A motor with a brake sticks out behind the top of a robot's vertical axis and needs covering, along with its wiring. Datum: the motor's axis, at the back face of the bed it is bolted to.

- Motor: 56.4 square, 86 long.
- Bed: M3 threads 95.5 below, ±20 across.
- Top plate closes the top from 32 to 40 above; it is 66 wide and ends 90.5 behind, with M3 threads in that edge, 36 above, ±20.
- A cable chain's bracket shares those two screws from outside and pulls with about 10 N.
- A flat cover closes the left side: M3 screws 10 ahead of the back, 15 above and 69 below.
- Cables enter from behind through a 30 x 36 grommet.
- A beam passes 128 below.
- 200 a year.

Folded sheet suits this: one blank in 1.52 mm DC01 gives back, right side and floor, with no joints to weld. Outside it is 66 mm wide, to match the top plate, and 92 deep. That leaves 3.3 mm beside the motor and 4.5 behind it.

The left side stays open ahead of a 16 mm lip, so that the fitter can reach the plugs. The lip takes pressed-in M3 nuts for the cover, as sheet this thin holds too little thread.

The back rises over the top plate's edge, where the two upper screws clamp box and chain bracket together; the chain's pull goes into the plate and hardly loads the sheet. At the bottom a 14 mm tab turns down flat on the bed for the lower pair. The floor sits 86 mm under the axis, 42 clear of the beam, with room above it for the grommet's opening at 54 below.

The part in build123d (millimetres):

```python
"""Motor box. Back, right side, floor and a lip for the lid; the back rises over the top plate's end, and a tab of the floor lies on the bed.

On the robot x points up, y to the left and z to the front. The motor's axis lies at x = 97, y = 0, and the bed's back face at z = -6.
In the lines that shape the box, UP, LEFT and the other names go by these axes, so that UP, along z, is the robot's front. Only in the frames of Y_AXIS, X_AXIS and Z_AXIS do they go by the robot's."""

import math
from types import SimpleNamespace
from build123d import *

UP, DOWN, FRONT, BACK, LEFT, RIGHT = (0, 0, 1), (0, 0, -1), (0, -1, 0), (0, 1, 0), (-1, 0, 0), (1, 0, 0)
BOTH = (-1, 1)


def grid(xs, ys, zs):
    return [(x, y, z) for x in xs for y in ys for z in zs]


def pair(half, middle=0):
    return (middle - half, middle + half)


def row(count, pitch, middle=0):
    return [middle + (k - (count - 1) / 2) * pitch for k in range(count)]


CLEAR = {3: 3.4, 4: 4.5, 5: 5.5, 6: 6.6, 8: 9, 12: 13}
CLINCH = {3: (4.2, 6.3, 1.5), 4: (5.4, 7.9, 2)}  # self-clinching nuts: hole, body, height
SHEET = 1.52
BEND_R = 1.6
BEND = BEND_R + SHEET  # outside radius
STAND_TOP = 660
BASE_W = 600
RUBBER_FOOT_H = 25
BASE = Pos(0, 0, STAND_TOP + RUBBER_FOOT_H)
WAYS = {  # cable ways that take a grommet: cut-out, corner radius, wall
    "Column": ((36, 20), 8, 8), "Box": ((32, 50), 8, SHEET + 4), "Tray": ((60, 56), 8, SHEET), "Shelf": ((48, 38), 5, SHEET), "Motor": ((30, 36), 8, SHEET)}
COLUMN_H = 445
COLUMN_INNER = 8
BEAM_H = COLUMN_H - 50  # height of its middle
WEB = 6
CARRIAGE_Z = 31
MOTOR_HOLES = 23.57
FLAG_L = 18
SENSOR_Y = -17.8
RAIL_12 = SimpleNamespace(w=12, h=8, pitch=25, m=3, grip=3.5, screw=10, block_w=27, under=3, top=13, across=10, tapped=3.5)  # MGN12
RAIL_15 = SimpleNamespace(w=15, h=12.5, pitch=60, m=4, grip=7.2, screw=16, block_w=34, under=4.5, top=24, across=13, tapped=6)  # EG15
TABLE_Y, HEAD_X, SLIDE_H = -60, -38, 488
SADDLE_AHEAD = 50
Y_FLOOR_H, X_FLOOR_Y, Z_FLOOR_Y, Z_MIDDLE_H = 81, 269, 204, 476
Y_AXIS = SimpleNamespace(
    name="Y", frame=BASE * Plane(origin=(0, 0, Y_FLOOR_H), x_dir=BACK, z_dir=UP).location, ends=(-300, 315), at=TABLE_Y - SADDLE_AHEAD, travel=(-170, 230),
    motor=280, idler=-275, jack=-310, post=0, guide=RAIL_15, gauge=35, rail_l=580, rail_at=15, every=1, blocks=pair(31), block_l=56.8, along=13, datum_l=100, speed=800, torque=1.6, running=0.4)
X_AXIS = SimpleNamespace(
    name="X", frame=BASE * Plane(origin=(0, X_FLOOR_Y, BEAM_H), x_dir=RIGHT, z_dir=FRONT).location, ends=pair(BASE_W / 2), at=HEAD_X, travel=pair(235),
    motor=270, idler=-273, jack=-BASE_W / 2 - COLUMN_INNER, post=0, guide=RAIL_12, gauge=32, rail_l=595, rail_at=0, every=2, blocks=pair(35), block_l=34.7, along=7.5, datum_l=80, speed=800, torque=1.6, running=0.4)
Z_END_T = 8
Z_AXIS = SimpleNamespace(
    name="Z", frame=BASE * Plane(origin=(HEAD_X, Z_FLOOR_Y, Z_MIDDLE_H), x_dir=UP, z_dir=FRONT).location, ends=pair(129), at=SLIDE_H - Z_MIDDLE_H, travel=(-80, 20),
    motor=97, idler=-104, jack=-129 - Z_END_T, post=25, guide=RAIL_12, gauge=32, rail_l=200, rail_at=-20, every=1, blocks=(0,), block_l=45.4, along=10, datum_l=32, speed=350, torque=1.2, running=0.6)
for ax in (Y_AXIS, X_AXIS, Z_AXIS):
    ax.seat = CARRIAGE_Z - ax.guide.top
    ax.rail_holes = row(math.ceil(ax.rail_l / ax.guide.pitch), ax.guide.pitch)
    ax.rail_screws = grid([ax.rail_at + x for x in ax.rail_holes[::ax.every]], pair(ax.gauge), [ax.seat])
    ax.block_screws = [(b + x, g + y) for b in ax.blocks for g in pair(ax.gauge) for x in pair(ax.along) for y in pair(ax.guide.across)]
    ax.motor_screws = grid(pair(MOTOR_HOLES, ax.motor), pair(MOTOR_HOLES), [-WEB])
    ax.sensor = (ax.travel[1] + ax.post + FLAG_L / 2 - 1, SENSOR_Y, 0)
    ax.sensor_lead = (ax.sensor[0] - 24, SENSOR_Y, 0)
    ax.carriage = ax.frame * Pos(ax.at, 0, CARRIAGE_Z)
MOTOR_BOX_HALF, MOTOR_BOX_D, MOTOR_BOX_X, MOTOR_BOX_TAB = 33, 92, 11, 14
MOTOR_BOX_BACK = -WEB - MOTOR_BOX_D
MOTOR_BOX_SCREW_Y, MOTOR_BOX_LIP = 20, 16


def aim(spot, out):
    return Plane(origin=spot, z_dir=out).location


def block(xs, ys, zs, mode=Mode.ADD):
    """A box between the given limits."""
    with Locations(tuple(sum(v) / 2 for v in (xs, ys, zs))):
        Box(*(abs(v[1] - v[0]) for v in (xs, ys, zs)), mode=mode)


def drill(spots, out, d, depth):
    """Holes into the face whose normal is out."""
    with Locations(*(aim(s, out) for s in spots)):
        Cylinder(d / 2, depth, align=(Align.CENTER, Align.CENTER, Align.MAX), mode=Mode.SUBTRACT)


def clinch_holes(spots, out, m, depth=SHEET):
    drill(spots, out, CLINCH[m][0], depth)


def cable_way(plane, spot, name, depth=SHEET):
    window(plane, [spot], *WAYS[name][:2], depth)


def pad(plane, spots, size, r, amount, mode=Mode.ADD):
    """Rounded rectangles on a plane, raised or, with a negative amount, sunk."""
    with BuildSketch(plane) as outline:
        with Locations(*spots):
            if 2 * r >= min(size):
                SlotOverall(max(size), min(size), rotation=90 * (size[1] > size[0]))
            else:
                RectangleRounded(*size, r)
    extrude(outline.sketch, amount=amount, dir=plane.z_dir, mode=mode)


def window(plane, spots, size, r, depth):
    pad(plane, spots, size, r, -depth, Mode.SUBTRACT)


def strip(xs, ys, mode=Mode.ADD):
    """A rectangle of a sketch, between the given limits."""
    with Locations((sum(xs) / 2, sum(ys) / 2)):
        Rectangle(abs(xs[1] - xs[0]), abs(ys[1] - ys[0]), mode=mode)


def flange(a, b, out, up, height, wider=0.0):
    """A right-angle flange of sheet. Its bend begins at the line a to b on the outer face and leaves toward out; the leg rises along up."""
    a, along = Vector(a), Vector(b) - Vector(a)
    plane = Plane(origin=a, x_dir=out, z_dir=Vector(out).cross(Vector(up)))
    with BuildSketch(plane) as bend:
        with Locations((0, BEND)):
            Circle(BEND)
            Circle(BEND_R, mode=Mode.SUBTRACT)
        Rectangle(BEND, BEND, align=Align.MIN, mode=Mode.INTERSECT)
    extrude(bend.sketch, amount=along.length, dir=along.normalized())
    with BuildSketch(Plane(origin=a - along.normalized() * wider, x_dir=out, z_dir=plane.z_dir)) as leg:
        strip((BEND_R, BEND), (BEND, height))
    extrude(leg.sketch, amount=along.length + 2 * wider, dir=along.normalized())


MOTOR_BOX_FOOT_SCREWS = grid([MOTOR_BOX_X - MOTOR_BOX_TAB + 4.5], pair(MOTOR_BOX_SCREW_Y), [-WEB])
MOTOR_WAY_X = MOTOR_BOX_X + 32
MOTOR_LID_SCREWS = grid(pair(42, 70), [MOTOR_BOX_HALF], [MOTOR_BOX_BACK + 10])
MOTOR_BOX_TOP_SCREWS = grid([Z_AXIS.ends[1] + Z_END_T / 2], pair(MOTOR_BOX_SCREW_Y), [MOTOR_BOX_BACK])

x0, x1, y, z = MOTOR_BOX_X + BEND, Z_AXIS.ends[1] - 0.3, MOTOR_BOX_HALF - BEND, MOTOR_BOX_BACK
with BuildPart() as box:
    block((x0, x1), pair(y), (z, z + SHEET))
    block((x1, Z_AXIS.ends[1] + Z_END_T), pair(y - 2), (z, z + SHEET))
    for side, height in zip(BOTH, (MOTOR_BOX_D - 0.3, MOTOR_BOX_LIP)):
        flange((x0, side * y, z), (x1, side * y, z), (0, side, 0), UP, height)
    flange((x0, -y, z), (x0, y, z), LEFT, UP, MOTOR_BOX_D - BEND)
    flange((MOTOR_BOX_X + SHEET, -y, -WEB - BEND), (MOTOR_BOX_X + SHEET, y, -WEB - BEND), UP, LEFT, MOTOR_BOX_TAB + SHEET)
    drill(MOTOR_BOX_TOP_SCREWS, DOWN, CLEAR[3], SHEET)
    drill(MOTOR_BOX_FOOT_SCREWS, UP, CLEAR[3], SHEET)
    cable_way(Plane.XY.offset(z + SHEET), (MOTOR_WAY_X, 0), "Motor")  # cables from the chain
    clinch_holes(MOTOR_LID_SCREWS, BACK, 3)

result = box.part
```
